Bathers must not be able to put a finger into the outlet of a pool skimmer's thruster, so a grille is needed that stops a 12 mm test finger and still lets the jet through. It closes a round duct whose end face is the datum: 57.9 mm bore, 61.7 mm outside. One fixing point lies 35 mm above the axis: a boss, flush with the end face, for a 2.9 mm thread-forming screw with a 5.5 mm head. The propeller and its screw end 21 mm inside the duct. The hull's opening leaves a radius of 32.1 mm, with a peak up to 40 mm above the axis. The jet's thrust is about 2 N; pokes and knocks are the real load. It is always in chlorinated water, and 40,000 go into a year's production.

Open area matters as much as the finger gap, because every bar costs thrust. I use two rings, 1.6 mm wide at radii of 18 and 8.5 mm, on six spokes of 1.8 mm. The widest gap is 8.3 mm, between the outer ring and the rim. A short bar halves the middle opening. About 70 % of the duct's area stays free.

The grille is 2.5 mm thick, in polypropylene with 30 % glass: stiff against a poke and unharmed by pool water. It is injection moulded flat, and all the bars lie in one plane.

A spigot 2.8 mm deep and 57.4 mm across sits in the duct's bore and takes all side loads. A chamfer leads it in. The screw's ear stands on the rim directly over a spoke.

Against an outward pull, the one screw is not enough. A child's fingertips behind the bottom of the outer ring can pull with 30 N, 50 mm below the edge of the screw's head. The ear is 7 mm wide and 2.5 mm thick, so it would see 30 × 50 / 7.3 = 206 MPa, and this plastic breaks at about 80. Some 12 N would tear the grille off and bare the propeller. So the spigot has a hook opposite the screw, at the end of a spoke. It is 8 mm wide and reaches 6 mm into the duct and 1.5 mm outward into a window in the duct's wall. It takes 30 × 50 / 62 = 24 N of that pull and leaves the screw 6 N. Its leg, 1.6 mm thick, then sees 24 × 2.2 / 3.4 = 16 MPa in bending. A notch in the rim above the hook lets the mould form it without a slide.

I ask the duct's designer for the window, without which the grille can't close: opposite the boss, 9 mm wide, through the wall from 3 to 6.5 mm inside the end face. It costs the duct's mould a slide. The grille is hooked in below, swung shut and screwed above.

CAD program (build123d, mm):

```python
"""Propeller guard."""

from build123d import *

WALL = 2.5
CLEAR = 3.4
DUCT_D = 57
GUARD_SCREW = 35

r = DUCT_D / 2
with BuildPart() as guard:
    with BuildSketch():
        Circle(r + 2.3)
        with Locations((0, GUARD_SCREW - 3)):
            SlotOverall(13, 7, rotation=90)
        Circle(r - 1.4, mode=Mode.SUBTRACT)
        for ring in (18, 8.5):
            Circle(ring + 0.8)
            Circle(ring - 0.8, mode=Mode.SUBTRACT)
        with PolarLocations((r + 7.5) / 2, 6, start_angle=30):
            Rectangle(r - 9, 1.8)
        Rectangle(17, 1.8)
        with Locations((0, GUARD_SCREW)):
            Circle(CLEAR / 2, mode=Mode.SUBTRACT)
    extrude(amount=WALL)
    with BuildSketch(Plane.XZ):  # spigot in the duct
        Polygon((r - 1.4, 0), (r - 1.3, -2.8), (r - 0.25, -2.8), (r + 0.15, -2.2), (r + 0.2, 0), align=None)
    revolve(axis=Axis.Z)
    with BuildSketch(Plane.XY.offset(WALL)):  # the hook opposite the screw, which holds in a window in the duct's wall
        with Locations((0, 2 - r)):
            Rectangle(8.2, 3.8, align=(Align.CENTER, Align.MAX))
    extrude(amount=-WALL - 6, taper=0.6)
    with BuildSketch(Plane.XY.offset(WALL)):  # the notch above it, through which the mould forms the hook's aft face
        with Locations((0, 0.6 - r)):
            Rectangle(9, 5, align=(Align.CENTER, Align.MAX))
    extrude(amount=-WALL - 3.4, taper=3, mode=Mode.SUBTRACT)

result = guard.part
```
